A small wing on each end of a steel bar steadies and steers a micro helicopter's rotor, so 100,000 are needed a year. The bar is 1 mm thick and ends 29.5 mm from the mast's axis; its last 8 mm have a flat 0.3 mm from the bar's axis, with a shoulder at 21.5 mm. It spins at up to 3,600 rpm while the wing pitches by 12° each way under very light control forces. The bar should tilt quickly, so mass out here counts, and the wing will hit furniture now and then.

The control forces are light, so the air must not twist the paddle. I put the bar a quarter of the chord behind the nose, 3.3 mm of 13.4, where lift has almost no lever about it.

Nylon survives knocks, and moulding gives the aerofoil at no extra cost. The section is 2.2 mm thick. Two pockets core it out from below and leave a 0.6 mm skin and a spar round the bar, which saves about two fifths of the mass. About 0.2 g remains, and at 3,600 rpm it pulls outward with 0.0002 × 0.030 × 377² = 0.9 N.

The press fit on the bar has to hold that. The bore is 0.97 mm with its own flat, which sets the pitch, and the paddle goes on up to the shoulder. The grip is to be tested in damp air. Past the bar's end a 1.1 mm hole runs out to the tip. The span is 17 mm.

The model, in build123d:

```python
"""Paddle. The bar runs along Y; the outer end lies at y = 0 and the nose points to +X."""

from build123d import *

SHAFT_PRESS = 0.03
RIB_PRESS = 0.09
GLUE = 0.1
FLYBAR_D = 1
FLYBAR_FLAT = 0.3
FLYBAR_GRIP = 8
PADDLE_SPAN, PADDLE_NOSE, PADDLE_CHORD, PADDLE_THICK, PADDLE_EDGE, PADDLE_CORNER = 17, 3.3, 13.4, 2.2, 0.5, 3
PADDLE_SKIN, PADDLE_POCKETS = 0.6, ((-9, -1.1), (1.1, 2.5))  # the underside is cored out, so that the flybar answers quickly


def side_plane(y=0.0):
    """The plane of the side view at y: its own x is X, its own y is Z, and it faces right."""
    return Plane.XZ.offset(-y)


def span(x0, x1, z0, z1):
    """A rectangle from x0 to x1 and from z0 to z1."""
    return Pos((x0 + x1) / 2, (z0 + z1) / 2) * Face.make_rect(abs(x1 - x0), abs(z1 - z0))


def rounded_outline(corners):
    """A face through corners (x, y, radius)."""
    with BuildSketch() as outline:
        Polygon(*[c[:2] for c in corners], align=None)
        for x, y, radius in corners:
            if radius:
                fillet(outline.vertices().sort_by_distance((x, y, 0))[0], radius)
    return outline.sketch


def flatted(d, flat):
    """A round section with a flat on the side of +X."""
    with BuildSketch(mode=Mode.PRIVATE) as section:
        Circle(d / 2)
        add(span(flat, d, -d, d), mode=Mode.SUBTRACT)
    return section.sketch


def paddle_section():
    half, tail = PADDLE_THICK / 2, PADDLE_NOSE - PADDLE_CHORD
    with BuildSketch(side_plane(), mode=Mode.PRIVATE) as section:
        with BuildLine():
            EllipticalCenterArc((0, 0), PADDLE_NOSE, half, start_angle=-90, arc_size=180)
            for way in (1, -1):
                TangentArc((0, way * half), (tail, way * PADDLE_EDGE / 2), tangent=(-1, 0))
            Line((tail, PADDLE_EDGE / 2), (tail, -PADDLE_EDGE / 2))
        make_face()
    return section.sketch


def paddle_cut(inset=0.0):
    """The inner trailing corner, which is cut back."""
    tail, root = PADDLE_NOSE - PADDLE_CHORD - 1, inset - PADDLE_SPAN
    return rounded_outline([(tail, root + PADDLE_CORNER + 0.4, 0), (tail, root - 1, 0), (-1.5, root - 1, 0), (-1.5, root, 0)])


def paddle_pockets():
    """The pockets' outlines, seen from above."""
    with BuildSketch(mode=Mode.PRIVATE) as pockets:
        add([span(*x, PADDLE_SKIN - PADDLE_SPAN, -PADDLE_SKIN) for x in PADDLE_POCKETS])
        add(paddle_cut(PADDLE_SKIN), mode=Mode.SUBTRACT)
    return pockets.sketch


with BuildPart() as core:
    extrude(Pos(0, 0, -PADDLE_SKIN) * paddle_section(), PADDLE_SPAN, dir=(0, -1, 0))
    extrude(paddle_pockets(), PADDLE_THICK, both=True, mode=Mode.INTERSECT)
with BuildPart() as paddle:
    extrude(paddle_section(), PADDLE_SPAN, dir=(0, -1, 0))
    extrude(paddle_cut(), PADDLE_THICK, both=True, mode=Mode.SUBTRACT)
    add(core.part, mode=Mode.SUBTRACT)
    with BuildSketch(side_plane(-PADDLE_SPAN)):  # pressed onto the bar's flat, up to its shoulder
        add(flatted(FLYBAR_D - SHAFT_PRESS, FLYBAR_FLAT - RIB_PRESS / 2), rotation=90)
    extrude(amount=FLYBAR_GRIP, dir=(0, 1, 0), mode=Mode.SUBTRACT)
    Cylinder((FLYBAR_D + GLUE) / 2, 2 * (PADDLE_SPAN - FLYBAR_GRIP), rotation=(90, 0, 0), mode=Mode.SUBTRACT)

result = paddle.part
```
